A tailless aircraft of 500 mm span has no rudder and needs an upright surface at each wing tip to keep it straight.

1. The surface is glued flat against the tip, which is 123 mm long and 5.8 mm thick at most. The tip's face already sets the toe-in.
2. From the tip's rear end, the wing's underside lies 0.9 mm below the chord plane over the rear half and dips to 1.5 mm towards the front.
3. At least 35 cm² must stand clear above the wing, as far aft as possible, but not behind the tip's rear end.
4. Air load: 2.5 N sideways at 30 m/s.
5. Thickness adds to the span, so it must stay under 1 mm.
6. The same piece serves left and right; 6,000 a year.

Under 1 mm of thickness rules out foam, so the fin is a flat plate, routed from 0.5 mm carbon laminate. Being flat, it fits either tip as it is.

It is 47 mm high above the chord plane and about 125 mm long. The top edge is short and lies at the rear, and the front edge slopes down to the wing's nose. That keeps the area aft, where it steadies best. About 39 cm² stands clear of the wing.

With 2.5 N acting some 19 mm above the wing, the stress at the root is 2.5 x 19 / (123 x 0.5² / 6) = 9 MPa, low for this laminate.

The lower edge bends gently, with a 300 mm radius, to follow the tip's underside. The knee at the top has a 35 mm radius and the rear corners 2 mm. The front point has only 0.5 mm and ends just ahead of the wing's nose.

The model, in build123d:

```python
"""Fin."""

from build123d import *

FIN_T = 0.5
FIN_TOP, FIN_H, FIN_KNEE_R, FIN_CORNER_R = 58, 47, 35, 2
FIN_FOOT, FIN_CHIN_R = [(0, -0.7), (98, -2), (126, 0.2)], 300  # its lower edge curves like the tip's underside

with BuildPart() as fin:
    with BuildSketch() as outline:
        Polygon(*FIN_FOOT, (FIN_TOP, FIN_H), (0, FIN_H), align=None)
        fillet(outline.vertices().sort_by_distance((FIN_TOP, FIN_H))[0], FIN_KNEE_R)
        fillet(outline.vertices().sort_by_distance(FIN_FOOT[1])[0], FIN_CHIN_R)
        fillet(outline.vertices().group_by(Axis.X)[0], FIN_CORNER_R)
        fillet(outline.vertices().sort_by(Axis.X)[-1], FIN_CORNER_R / 4)
    extrude(amount=FIN_T)

result = fin.part
```
